This upright wall closes the front of a computer case's frame, admits cooling air and holds a plastic front whose pegs may each pull 21 N. From mid-width (x), its own outer face (y) and the table (z), it fits between z 6.6 and 417.4 and between rails 166.8 mm apart; the neighbours' 3.4 mm holes are at y 7.5 in the rails (z 15, 396) and floor (x ±40), and on its face at x ±66, z 313.5 and 374.5 (drive cage) and x 77.4, z 90, 190 and 290 (disk bracket). Through it pass a 146 x 41.3 mm drive from z 323 up, leads from a board at z 367 to 411, a screwdriver from the right at y 9.4, z 209 and 253.5, and six pegs 12 mm wide, hooking outward at x ±70.7, z 30, 210 and 406, while a 92 mm fan sits at x 0, z 100; 60,000 a year.

Large openings weaken this wall, so its stiffness comes from the rim. It is a pan of 0.6 mm bare galvanised steel with 15 mm flanges all round. The side flanges run unbroken. The upper and lower ones have a 20 mm gap in the middle, where the strip's carrier passes, because the progressive die feeds the wall along its height.

The drive gets a 149 x 43 mm opening and the leads a 114 x 38 mm window above it, with a web of 4.5 mm between them. The peg holes are 3.6 x 12.5 mm, and their outer edges at x ±70.7 are what the barbs catch.

The fan grille has 5.5 mm holes at 7 mm pitch, about 56% open, and the fan's four screw holes form an 82.5 mm square. Two 8 mm holes in the right flange let the screwdriver through. The lead window has no grommet, and the burr of a raw sheared edge could cut the leads that are pulled through and rest on it. A stage of the die therefore coins this window's rim to a 0.2 mm radius on both faces, which leaves 0.2 mm of the sheet's thickness straight between them.

The model, in FreeCAD:

```python
"""Front wall."""

import FreeCAD as App
import Part
from FreeCAD import Vector
from math import hypot, radians, sin

SIDES = (-1, 1)
TOP_Z = 418
STEP_Z = 405
FLOOR_Z = 6  # underside of the floor
T, BEND_R = 0.6, 0.6  # sheet and inner bend radius
BEND = BEND_R + T  # a bend ends this far from the outer corner
RAIL_X = 84
WALL_X, FLANGE = RAIL_X - T, 15
WALL_Z = (FLOOR_Z + T, TOP_Z - T)
RIVET_HOLE = 3.4
RIVET_IN = 7.5
RAIL_RIVETS_Z = (FLOOR_Z + 9, STEP_Z - 9)
FLOOR_RIVETS = [(s * 40, RIVET_IN) for s in SIDES]
FAN_SQUARE, FAN_HOLE, GRILLE_R, GRILLE_D, GRILLE_PITCH = 82.5, 5, 44, 5.5, 7  # 92 mm fan
FRONT_FAN = (0, 100)
CARRIER_GAP = 20
TRAY_RIVET_X = 77.4
DISK_FRONT_Z = (90, 190, 290)
BAY_Z = 344
BAY_H = 42
CAGE_TAB_X = 66
CAGE_ROW = 30.5
DISK_Y = 57
DISK_SCREWS = [(DISK_Y + s * 95.25 / 2, 209 + z) for s in SIDES for z in (0, 44.45)]  # 3.5 inch, SFF-8301, 6-32; its plugs point down
LEAD_WINDOW = (114, 38)
LEAD_RIM_R = 0.2  # coined on both faces
SNAPS_Z = (30, 210, 406)
SNAP_X = 70.7
SNAP_W = 12
BOARD_Z = (367, 411)

X, Y, Z = Vector(1, 0, 0), Vector(0, 1, 0), Vector(0, 0, 1)


def trough(half, y, r, length):
    """Block from y to the flange ends, its two long edges at y rounded."""
    block = Part.makeBox(2 * half, FLANGE - y, length, Vector(-half, y, 0))
    bends = [e for e in block.Edges if e.BoundBox.ZLength > 1 and e.BoundBox.YMax < FLANGE / 2]
    return block.makeFillet(r, bends)


def channel(half, length):
    """Sheet with two square bends, 2 * half wide, its flanges along y and their corners rounded."""
    sheet = trough(half, 0, BEND, length).cut(trough(half - T, T, BEND_R, length))
    corners = [e for e in sheet.Edges if e.BoundBox.YMin > FLANGE - 0.1 and e.BoundBox.ZLength < 0.1]
    return sheet.makeFillet(1.5, corners)


def staggered(pitch, columns, rows):
    """Centred rows of holes; every second row has one hole less."""
    return [
        ((i - (columns - 1 - j % 2) / 2) * pitch[0], (j - (rows - 1) / 2) * pitch[1])
        for j in range(rows)
        for i in range(columns - j % 2)
    ]


def grid(centre, across, up):
    return [(centre[0] + s * across / 2, centre[1] + k * up / 2) for s in SIDES for k in SIDES]


def holes(d, places):
    """Round holes through the front."""
    return [Part.makeCylinder(d / 2, 4, Vector(x, -2, z), Y) for x, z in places]


def windows(w, h, r, places):
    """Rounded rectangles through the front."""
    blocks = []
    for x, z in places:
        block = Part.makeBox(w, 4, h, Vector(x - w / 2, -2, z - h / 2))
        blocks.append(block.makeFillet(r, [e for e in block.Edges if e.BoundBox.YLength > 1]))
    return blocks


low, high = WALL_Z
middle = (low + high) / 2

plate = Part.makeBox(
    2 * (WALL_X - BEND), T, high - low - 2 * BEND, Vector(BEND - WALL_X, 0, low + BEND)
)

# The side flanges run unbroken from floor to top.
sides = channel(WALL_X, high - low - 4)
sides.translate(Vector(0, 0, low + 2))

# The strip's carrier passes between the two spans of the floor and top flanges.
span = WALL_X - 6 - CARRIER_GAP / 2
flanges = []
for x in (-CARRIER_GAP / 2 - span, CARRIER_GAP / 2):
    flange = channel((high - low) / 2, span)
    flange.Placement = App.Placement(Vector(x, 0, middle), App.Rotation(Y, 90))
    flanges.append(flange)

front = plate.multiFuse([sides] + flanges).removeSplitter()

front = front.cut(
    [Part.makeCylinder(RIVET_HOLE / 2, 2 * RAIL_X, Vector(-RAIL_X, RIVET_IN, z), X) for z in RAIL_RIVETS_Z]
    + [Part.makeCylinder(RIVET_HOLE / 2, low + 2, Vector(x, y, 0), Z) for x, y in FLOOR_RIVETS]
    + windows(149, BAY_H + 1, 1, [(0, BAY_Z)])
    + windows(*LEAD_WINDOW, 4, [(0, sum(BOARD_Z) / 2)])
    + windows(3.6, SNAP_W + 0.5, 0.3, [(s * (SNAP_X - 1.8), z) for s in SIDES for z in SNAPS_Z])
)

# The lead window's rim is rounded, so that no burr cuts the leads.
reach = LEAD_WINDOW[0] / 2 + 1
rim = [
    e
    for e in front.Edges
    if e.BoundBox.YLength < 0.1
    and abs(e.CenterOfMass.x) < reach
    and abs(e.CenterOfMass.y) < 1
    and BOARD_Z[0] < e.CenterOfMass.z < BOARD_Z[1]
]
front = front.makeFillet(LEAD_RIM_R, rim)

rivets = grid((0, BAY_Z), 2 * CAGE_TAB_X, 2 * CAGE_ROW) + [(TRAY_RIVET_X, z) for z in DISK_FRONT_Z]
front = front.cut(holes(RIVET_HOLE, rivets))
front = front.cut(
    [Part.makeCylinder(8 / 2, RAIL_X, Vector(0, y, z), X) for y, z in DISK_SCREWS[:2]]
)  # for the screwdriver

grille = [
    (FRONT_FAN[0] + x, FRONT_FAN[1] + z)
    for x, z in staggered((GRILLE_PITCH, GRILLE_PITCH * sin(radians(60))), 15, 17)
    if hypot(x, z) < GRILLE_R
]
front = front.cut(holes(GRILLE_D, grille))
front = front.cut(holes(FAN_HOLE, grid(FRONT_FAN, FAN_SQUARE, FAN_SQUARE)))

result = front
Part.show(result)
```
